- Closes the cable end of a power plug: it squeezes a slotted cage onto the cable and covers a live crimp.
- All heights are measured down from the plug's flat end face, 18.4 × 16.8 mm, where the nut stops.
- Thread on the plug: Pg 9, Ø15.2 × 1.411, from 2.7 to 9.5.
- O-ring 12.5 × 1.5 on a Ø12.9 seat, from 0.7 to 2.7. It must stay covered if the nut ends 0.7 mm short on a thick cable.
- Cage: Ø13.6, from 12.3 to 34.3, with twelve fingers at its lower end whose heels are bevelled at 40° to the axis.
- Cable jacket: Ø9 to 10.5.
- Tightened by hand or with a common spanner, up to 3 N m.
- Mass matters, and nobody may touch live metal through it. Up to 110 °C; 200,000 a year.

A light nut that also insulates calls for plastic: PA6-GF30 V0, injection moulded on an unscrewing core. Four outer jaws form the grip, so its flats stay parallel for the spanner.

- It is 36 mm long, enough to reach from the plug's face past the cage.
- The mouth is Ø15.3 and squeezes the O-ring to 1.2 mm, or 20%. It is 2.9 mm deep with a lead-in to Ø16.1, and its straight part still covers the ring's middle when the nut stops 0.7 mm short.
- The thread is 6.8 mm long. Below it a Ø13.8 bore lets the cage through and narrows with the draft toward the tail.
- A 40° cone meets the cage's heels and closes the fingers as the nut turns.
- The Ø10.8 exit passes the largest jacket.
- Six flats, 17 mm across, suit a standard spanner. The corners are cut back to Ø18.1, within the plug's width, and grooved for fingers.

CAD program (FreeCAD, mm):

```python
"""Gland nut, drawn from its tail at z = 0 upward; the plug's end face, from which the brief measures down, is at z = 36."""

import FreeCAD as App
import Part
from FreeCAD import Vector
from math import radians, tan

DRAFT = 0.6
SLOPE = tan(radians(DRAFT))
EDGE_R = 0.3
THREAD_D = 15.2
SPIGOT_LEAD = 1
NUT_L, COLLAR_D, COLLAR_Z, TAIL_D, TAIL_L, TAIL_R, EXIT_D = 36, 17.3, 32.2, 15, 3, 0.8, 10.8
GRIP_D, GRIP_AF, GRIP_FOOT, GRIP_TOP = 18.1, 17, 5.6, 31.3  # 17 mm spanner, ISO 272
FLATS, FLUTES, FLUTE_STEP, FLUTE_W, FLUTE_DEPTH = 6, 4, 5, 0.6, 0.2
MOUTH_D, MOUTH_L, LEAD_IN_D, LEAD_IN_L, NUT_THREAD_END, NUT_BORE = 15.3, 2.9, 16.1, 0.9, 26.3, 13.8
CONE_FOOT = 2.3
CONE_TOP = 3.8

ORIGIN, AXIS = Vector(0, 0, 0), Vector(0, 0, 1)

grip_r, bore_r = GRIP_D / 2, NUT_BORE / 2
tail_r = TAIL_D / 2 - TAIL_L * SLOPE
wall = [(EXIT_D / 2, 0), (tail_r, 0), (TAIL_D / 2, TAIL_L), (grip_r, GRIP_FOOT), (grip_r, GRIP_TOP),
        (COLLAR_D / 2, COLLAR_Z), (COLLAR_D / 2, NUT_L), (LEAD_IN_D / 2, NUT_L), (MOUTH_D / 2, NUT_L - LEAD_IN_L),
        (MOUTH_D / 2, NUT_L - MOUTH_L), (THREAD_D / 2, NUT_L - MOUTH_L), (THREAD_D / 2, NUT_THREAD_END),
        (bore_r, NUT_THREAD_END - SPIGOT_LEAD), (bore_r - (NUT_THREAD_END - SPIGOT_LEAD - CONE_TOP) * SLOPE, CONE_TOP),
        (EXIT_D / 2 + CONE_FOOT * SLOPE, CONE_FOOT)]
points = [Vector(x, 0, z) for x, z in wall]
nut = Part.Face(Part.makePolygon(points + points[:1])).revolve(ORIGIN, AXIS, 360)
for rim_r, z, radius in ((tail_r, 0, TAIL_R), (EXIT_D / 2, 0, EDGE_R), (COLLAR_D / 2, NUT_L, EDGE_R / 2)):
    rim = [e for e in nut.Edges if isinstance(e.Curve, Part.Circle)
           and abs(e.Curve.Radius - rim_r) < 1e-4 and abs(e.Curve.Center.z - z) < 1e-4]
    nut = nut.makeFillet(radius, rim)
# Turn the seam into the middle of a flat, so that it splits no corner
nut = nut.rotated(ORIGIN, AXIS, 180 / FLATS)

# Six spanner flats, and flutes on the corners between them
flat = Part.makeBox(grip_r, grip_r, COLLAR_Z, Vector(GRIP_AF / 2, -grip_r / 2, 0))
nut = nut.cut([flat.rotated(ORIGIN, AXIS, (i + 0.5) * 360 / FLATS) for i in range(FLATS)])

tip = Vector(grip_r - FLUTE_DEPTH, 0, 0)
flute = Part.Face(Part.makePolygon([tip, Vector(grip_r + FLUTE_DEPTH, -FLUTE_W, 0),
                                    Vector(grip_r + FLUTE_DEPTH, FLUTE_W, 0), tip])).extrude(Vector(0, 0, NUT_L))
nut = nut.cut([flute.rotated(ORIGIN, AXIS, i * 360 / FLATS + (k - (FLUTES - 1) / 2) * FLUTE_STEP)
               for k in range(FLUTES) for i in range(FLATS)])

result = nut
Part.show(result)
```
